This is the grip of a cabinet's swinghandle, 20,000 a year: it lies in a pocket, springs out 35 degrees and is then turned by hand, outdoors. From the shaft's axis (y up, z out from the door), it hinges on a 5 mm pin at y 3, z 14 round a 15.5 mm fork, stops on the fork's land at z 9.4 beyond y 8.3, is caught by a 5 mm pin at y -69.2, z 9.2, and takes a spring (6.4 mm outside, 4.8 inside) at y -7.5, z 20.3, and a guard against z 17 with a 2.9 mm tapping screw at y -54. The pocket is 39 mm wide at z 30 with 1 degree of draft, and its floor is at z 3.7, with two posts 10 mm across that rise from it to z 21.7 at y -25 and y -39; a cover of 29.3 mm radius stands at y -107.5 from z 30.3 outward, on a foot of 29.7 mm radius at z 17, with a hood 12 mm wide and 25.5 mm high before it, and the loads are 1,000 N at the catch, 250 N on the lifted grip against its stop, and 10.5 Nm about the shaft.

The grip needs a smooth outside and many seats inside, so it is a zinc die casting, powder coated. It is a shell with 2.5 mm walls and two long ribs, open at one flat face at z 17, which is also the die's parting. Between the ribs its roof passes about 1.2 mm over the pocket's posts.

Two pairs of eyes hang below that face, where a drill can pass straight across for the pins. Each catch eye is about 4.8 mm thick, so 1,000 N presses with 1,000 / (2 × 5 × 4.8) = 21 MPa. The upper eyes run into a heel cut at 35 degrees, which lies flat on the fork's land at full lift. With 250 N at the tip, 80 mm from the pin, the heel bears about 8 mm beyond the pin with 250 × 80 / 8 = 2,500 N, or 42 MPa on some 60 mm², and the pin presses its eyes with up to 2,750 / (2 × 5 × 5) = 55 MPa; die-cast zinc yields at about 200 MPa.

A width of 36.8 mm at the open face leaves about 0.9 mm a side in the pocket. The tip is hollowed to a 30.4 mm radius, 1.1 mm clear of the cover but only about 0.7 mm clear of its foot, and relieved 14 mm wide over the hood. A spigot centres the spring, and a boss with a 2.3 mm pilot hole takes the guard's screw.

CAD program (FreeCAD, mm):

```python
"""Lever."""

from math import acos, cos, degrees, radians, sin, sqrt, tan

import FreeCAD as App
import Part
from FreeCAD import Vector

LENGTH = 165
WIDTH = 60
COVER_Y, SHAFT_Y = 30, 137.5
SEAT_Z = 30
CROWN_R = 750  # the front is one arc, highest at the cover
DRAFT, EDGE_R, INNER_R = 1, 0.6, 0.5
SHUT_OFF = 3  # lean of the faces where a die's core shuts on its cavity
PIN_D = 5
PIN_L = 26
CATCH_Y, CATCH_Z = COVER_Y + 38.3, 9.2
SILL_W = 12
HOOD_Z = 25.5
LEVER_R, LEVER_END, LEVER_PROUD, LEVER_EDGE, TIP_R = 18.4, 18, 0.5, 3, 30.4
END_R, FLANK_R = 17, 30  # the end is a little oval, not round, so that its shoulders clear the pocket when lifted
SKIRT_Z, WALL, RIB_X, EYE_R = 17, 2.5, 8.3, 4.6
PIVOT_Y = 3
PIVOT_Z = 14
LIFT = 35
LEVER_EYES = [(PIVOT_Y, PIVOT_Z), (CATCH_Y - SHAFT_Y, CATCH_Z)]
HEEL_Y, GUSSET_Y, RELIEF_Z = 11, -26, HOOD_Z + 1.4  # heel that stops the lift, gussets of the eyes, room over the hood
SPRING_Y = -7.5
SPRING_TOP = 20.3
GUARD_Y = -54
GUARD_BOSS, GUARD_PILOT, GUARD_DEPTH = 6.5, 2.3, 8.6
HEIGHT = 36


def polar(r, angle):
    return r * cos(radians(angle)), r * sin(radians(angle))


def prism(points, direction):
    """Polygon extruded along a vector."""
    return Part.Face(Part.makePolygon(points + points[:1])).extrude(direction)


def drafted_block(width, length, height, centre, taper):
    """Block on the centre of its base, narrowing upwards."""
    sections = []
    for z, inset in ((0, 0), (height, height * tan(radians(taper)))):
        x, y = width / 2 - inset, length / 2 - inset
        corners = [(-x, -y), (x, -y), (x, y), (-x, y), (-x, -y)]
        sections.append(Part.makePolygon([centre + Vector(u, v, z) for u, v in corners]))
    return Part.makeLoft(sections, True, True)


def crown(sunk=0):
    """All that lies behind the arched front."""
    return Part.makeCylinder(
        CROWN_R - sunk, 2 * WIDTH,
        Vector(-WIDTH, COVER_Y - SHAFT_Y, SEAT_Z - CROWN_R), Vector(1, 0, 0))


def lever_plan(inset, z):
    """Oval at the shaft, running on under the cover."""
    angle = degrees(acos((FLANK_R - LEVER_R) / (FLANK_R - END_R)))  # where the arcs of flank and end meet
    x, y = polar(END_R - inset, angle)
    y += LEVER_END - END_R
    half, start = LEVER_R - inset, y - polar(FLANK_R - inset, angle)[1]
    flank_x, flank_y = polar(FLANK_R - inset, angle / 2)
    flank_x += LEVER_R - FLANK_R
    flank_y += start
    back = COVER_Y - SHAFT_Y + 10
    outline = [
        Part.LineSegment(Vector(-half, back, z), Vector(half, back, z)),
        Part.LineSegment(Vector(half, back, z), Vector(half, start, z)),
        Part.Arc(Vector(half, start, z), Vector(flank_x, flank_y, z), Vector(x, y, z)),
        Part.Arc(Vector(x, y, z), Vector(0, LEVER_END - inset, z), Vector(-x, y, z)),
        Part.Arc(Vector(-x, y, z), Vector(-flank_x, flank_y, z), Vector(-half, start, z)),
        Part.LineSegment(Vector(-half, start, z), Vector(-half, back, z)),
    ]
    return Part.Wire([piece.toShape() for piece in outline])


def lever_block(inset, z, height, taper):
    """The plan extruded from z, up or down, narrowing on the way."""
    end_inset = inset + abs(height) * tan(radians(taper))
    return Part.makeLoft([lever_plan(inset, z), lever_plan(end_inset, z + height)], True, True)


def cover_room(inset, z, height, taper):
    """The hollow round the cover, widening upwards."""
    r = TIP_R + inset
    return Part.makeCone(r, r + height * tan(radians(taper)), height, Vector(0, COVER_Y - SHAFT_Y, z))


def lever_relief():
    """The core that opens the lever's tip over the hood"""
    return drafted_block(SILL_W + 2, 3 * WALL, RELIEF_Z - SKIRT_Z,
                         Vector(0, COVER_Y + TIP_R - SHAFT_Y, SKIRT_Z), SHUT_OFF)


def lever_rib():
    """Rib of the skirt, wider at the catch."""
    height = SEAT_Z - SKIRT_Z
    grow = height * tan(radians(2.2 * DRAFT))
    inner, middle, outer = RIB_X + 0.2, RIB_X + WALL / 2, RIB_X + WALL - 0.2
    wide, catch_y = PIN_L / 2 - 0.2, CATCH_Y - SHAFT_Y
    rib = prism([
        Vector(inner, -LENGTH, SKIRT_Z),
        Vector(outer, -LENGTH, SKIRT_Z),
        Vector(outer + grow, -LENGTH, SEAT_Z),
        Vector(inner - grow, -LENGTH, SEAT_Z),
    ], Vector(0, 2 * LENGTH, 0))
    catch = prism([
        Vector(middle, catch_y - 12, SKIRT_Z),
        Vector(wide, catch_y - 12, SKIRT_Z),
        Vector(wide + grow, catch_y - 12, SEAT_Z),
        Vector(middle, catch_y - 12, SEAT_Z),
    ], Vector(0, 12, 0))
    catch_end = prism([
        Vector(middle, catch_y, SKIRT_Z),
        Vector(middle, catch_y + grow, SEAT_Z),
        Vector(middle, catch_y, SEAT_Z),
    ], Vector(wide - middle, 0, 0))
    corner = Part.makeCone(0, grow, height, Vector(wide, catch_y, SKIRT_Z), Vector(0, 0, 1), 90)
    return catch.fuse(catch_end).fuse(corner).removeSplitter().fuse(rib)


def lever_hollow():
    """The room inside the skirt, between the ribs."""
    height = SEAT_Z - SKIRT_Z
    rib = lever_rib()
    rooms = (
        lever_block(WALL, SKIRT_Z, height, 2.2 * DRAFT)
        .cut(cover_room(WALL, SKIRT_Z, height, 2.2 * DRAFT))
        .cut(rib)
        .cut(rib.mirror(Vector(0, 0, 0), Vector(1, 0, 0)))
        .common(crown(WALL - LEVER_PROUD))
    )
    filleted = []
    for room in rooms.Solids:
        edges = [e for e in room.Edges if min(v.Z for v in e.Vertexes) > SKIRT_Z + 0.01]
        filleted.append(room.makeFillet(INNER_R, edges))
    return filleted


def lever_eyes():
    """Two pairs of eyes; the heel joins the upper pair, and lies flat on the shaft's land at full lift."""
    heel, rise = polar(EYE_R, LIFT - 90), SKIRT_Z - PIVOT_Z
    webs = (
        (polar(EYE_R, 254), heel,
         [(LEVER_END, heel[1] + (LEVER_END - heel[0]) * tan(radians(LIFT))), (GUSSET_Y - 1.4, 20), (GUSSET_Y, rise)]),
        (polar(EYE_R, 184), polar(EYE_R, -4),
         [(EYE_R + 1.4, 20), (-EYE_R - 1.4, 20)]),
    )
    eyes = []
    for eye, (start, end, web) in zip(LEVER_EYES, webs):
        centre = Vector(-PIN_L, *eye)
        arc = Part.Arc(*[centre + Vector(0, *p) for p in (start, (0, -EYE_R), end)])
        lines = Part.makePolygon([centre + Vector(0, *p) for p in [end] + web + [start]])
        outline = Part.Wire([arc.toShape()] + lines.Edges)
        eyes.append(Part.Face(outline).extrude(Vector(2 * PIN_L, 0, 0)))
    eyes = eyes[0].fuse(eyes[1])

    top = PIN_L / 2 + 0.4
    foot = top - SEAT_Z * tan(radians(1.15 * DRAFT))
    sides = prism([
        Vector(-foot, -LENGTH, 0),
        Vector(foot, -LENGTH, 0),
        Vector(top, -LENGTH, SEAT_Z),
        Vector(-top, -LENGTH, SEAT_Z),
    ], Vector(0, 2 * LENGTH, 0))
    gap = drafted_block(2 * RIB_X + 0.2, LENGTH, SEAT_Z, Vector(0, HEEL_Y - LENGTH / 2, 0), 1.15 * DRAFT)
    room = lever_block(0.6, SEAT_Z, -SEAT_Z, DRAFT)
    return (
        eyes.common(sides)
        .cut(gap)
        .common(room)
        .common(crown(WALL - LEVER_PROUD - 0.5))
    )


def lever_casting():
    """About the shaft's axis."""
    body = lever_block(0, SKIRT_Z - 1, HEIGHT - SKIRT_Z, DRAFT).common(crown(-LEVER_PROUD)).Solids[0]
    front = max(body.Faces, key=lambda f: f.CenterOfMass.z)
    edges = sorted(front.Edges, key=lambda e: e.CenterOfMass.y)[1:]  # all but the one under the cover
    body = body.makeFillet(LEVER_EDGE, edges)
    body = body.cut(cover_room(0, SKIRT_Z - 1, HEIGHT - SKIRT_Z, DRAFT))

    horn = COVER_Y + sqrt(TIP_R ** 2 - LEVER_R ** 2) - SHAFT_Y  # the horns beside the cover are cut blunt
    blunt = horn + EDGE_R
    above_skirt = prism([
        Vector(-WIDTH, blunt, SKIRT_Z),
        Vector(-WIDTH, LENGTH, SKIRT_Z),
        Vector(-WIDTH, LENGTH, SKIRT_Z + HEIGHT),
        Vector(-WIDTH, blunt + HEIGHT * tan(radians(DRAFT)), SKIRT_Z + HEIGHT),
    ], Vector(2 * WIDTH, 0, 0))
    body = body.common(above_skirt)
    for room in lever_hollow():
        body = body.cut(room)
    return (
        body.cut(lever_relief())
        .fuse(lever_eyes())
        # seat and spigot of the lift spring
        .fuse(Part.makeCone(3.3, 3.4, 1.5, Vector(0, SPRING_Y, SPRING_TOP)))
        .fuse(Part.makeCone(1.6, 2.1, 2.5, Vector(0, SPRING_Y, SPRING_TOP - 2.5)))
        # boss for the scratch guard's screw
        .fuse(Part.makeCone(GUARD_BOSS / 2, GUARD_BOSS / 2 + 0.25, GUARD_DEPTH + 1.5,
                            Vector(0, GUARD_Y, SKIRT_Z)))
    )


result = lever_casting()
for eye in LEVER_EYES:
    pin = Part.makeCylinder(PIN_D / 2, PIN_L + 1, Vector(-(PIN_L + 1) / 2, *eye), Vector(1, 0, 0))
    result = result.cut(pin)
pilot = Part.makeCylinder(GUARD_PILOT / 2, GUARD_DEPTH, Vector(0, GUARD_Y, SKIRT_Z))

result = result.cut(pilot).removeSplitter()
Part.show(result)
```
